A paving clamp's jaw can be lengthened by a short end piece at each side. This part joins an end piece to the main jaw, and must let a mechanic take it off in the field.

Datum: the joint between the two beams.

- Both beams are 40 x 120 x 3 mm tubes, open toward each other. The end piece is 75 mm long; its closing plate begins 72 mm out.
- Two M10 bolts cross the main beam 30 and 75 mm inside the joint, 33 mm above its underside. Each passes through a spacer 20 mm in diameter and 33.6 mm long, which this part must hold.
- The end piece's finger is pushed sideways with 1.0 kN, 38 mm outside the joint and 155 mm below the bolts.
- Rain and sand; 600 a year.

The low finger load mainly twists the joint: 1.0 kN x 155 mm = 155 N m. A closed tube resists that best, so the tongue is sawn from 30 x 60 x 3 mm tube. The shear is 155,000 / (2 x 27 x 57 x 3) = 17 MPa. S355 welds to the end piece.

At 60 mm high it rests on the beam's floor with its centre at 33 mm, on the bolts' line. At 30 mm wide it leaves 2 mm on each side in the 34 mm bore. The spacers are welded into it and stand 1.8 mm proud, which leaves only 0.2 mm on each side. That is enough for plating but not for sand, so the bore and the spacers' ends must be wiped clean before the tongue goes in. Sand that washes in through the joint later could still jam the spacers on the way out, so the joint must be sealed all round with a bead of silicone once the bolts are tight. The mechanic cuts it with a knife. The spacers, not the tube, fill the width and take the bolts' clamping.

It is 175 mm long: 70 mm in the end piece, 2 mm short of the closing plate, and 105 mm in the main beam. That puts 30 mm of tube beyond the inner bolt. Two 20 mm cross holes, drilled in a jig, hold the spacers.

CAD program (CadQuery, mm):

```python
"""Spigot."""

import cadquery as cq

JAW_L = 1200
END_L = 75
SPIGOT = (30, 60, 3, 6)
SPIGOT_L = 175
SPIGOT_SLEEVE = (20, 33.6)  # diameter, length
SPIGOT_BOLT_YS = (525, 570)

w, h, wall, r = SPIGOT
length = SPIGOT_L
across = [(y - JAW_L / 2, 0) for y in SPIGOT_BOLT_YS]
start = END_L - 5 - SPIGOT_L

tube = (
    cq.Workplane("YZ", origin=(start, 0, 0))
    .rect(w, h)
    .extrude(length)
    .edges("|X")
    .fillet(r)
    .faces("<X or >X")
    .shell(-wall)
)

holes = (
    cq.Workplane("XZ")
    .pushPoints(across)
    .circle(SPIGOT_SLEEVE[0] / 2)
    .extrude(w, both=True)
)

result = tube.cut(holes)
```
